- Guides one side of a pull-out equipment module as it slides home on an aluminium shelf, and holds it there.
- Datum: the shelf's front edge, on the module's centreline.
- The module is 240 wide; the shallowest one is 180 deep. It should run with about 0.5 of play each side.
- An ear on the module's front plate is screwed on with one M4, 128 from the centreline and 10 above the shelf.
- Two modules stand side by side with 40 between them, and each needs a guide in that gap.
- A dealer pushes the module in by hand, half blind.
- Inside a dock that stands outdoors: under cover, but damp. 1,200 a year.

A plain bar does this, and stock size does most of the work: 15 x 20 mm flat bar in 6063-T6, sawn to 180 mm and welded to the shelf, which is aluminium too. Only its two ends are welded, and the front bead is dressed flush for the ear: a bead along the guiding side would take up the play, and the 9 mm between two bars is too narrow for a torch. It is powder coated with the shelf.

At 15 mm wide, with its middle 128 mm from the centreline, its side stands 120.5 mm out, which is the 0.5 mm of play. With their play, two bars take 31 of the 40 mm between the modules. The 20 mm height puts the M4 thread in the middle of the end face, level with the ear's screw. The length matches the shallowest module, so that one is guided over its whole depth.

The guiding side is milled back 3.5 mm over the first 10 mm. A module that arrives a few millimetres off finds its way in.

The model, in OpenSCAD:

```openscad
// Guide bar.

$fn = 96;

PITCH = 0.7;  // M4
GUIDE = 15;
GUIDE_H = 20;
GUIDE_LEAD_IN = [3.5, 10];  // aside, along
GUIDE_L = 180;
GUIDE_THREAD = 10;

eps = 0.01;

// Its origin is the middle of its front end, and it runs back along -z. Its +x side guides the module.
module guide_bar() {
    aside = GUIDE_LEAD_IN[0];
    along = GUIDE_LEAD_IN[1];
    depth = GUIDE_THREAD + 2 * PITCH;

    difference() {
        rotate([90, 0, 0])
            linear_extrude(GUIDE_H, center = true)
                polygon([
                    [-GUIDE / 2, -GUIDE_L],
                    [GUIDE / 2, -GUIDE_L],
                    [GUIDE / 2, -along],
                    [GUIDE / 2 - aside, 0],
                    [-GUIDE / 2, 0]
                ]);
        translate([0, 0, -depth])
            cylinder(r = 2, h = depth + eps);  // tapped M4
    }
}

guide_bar();
```
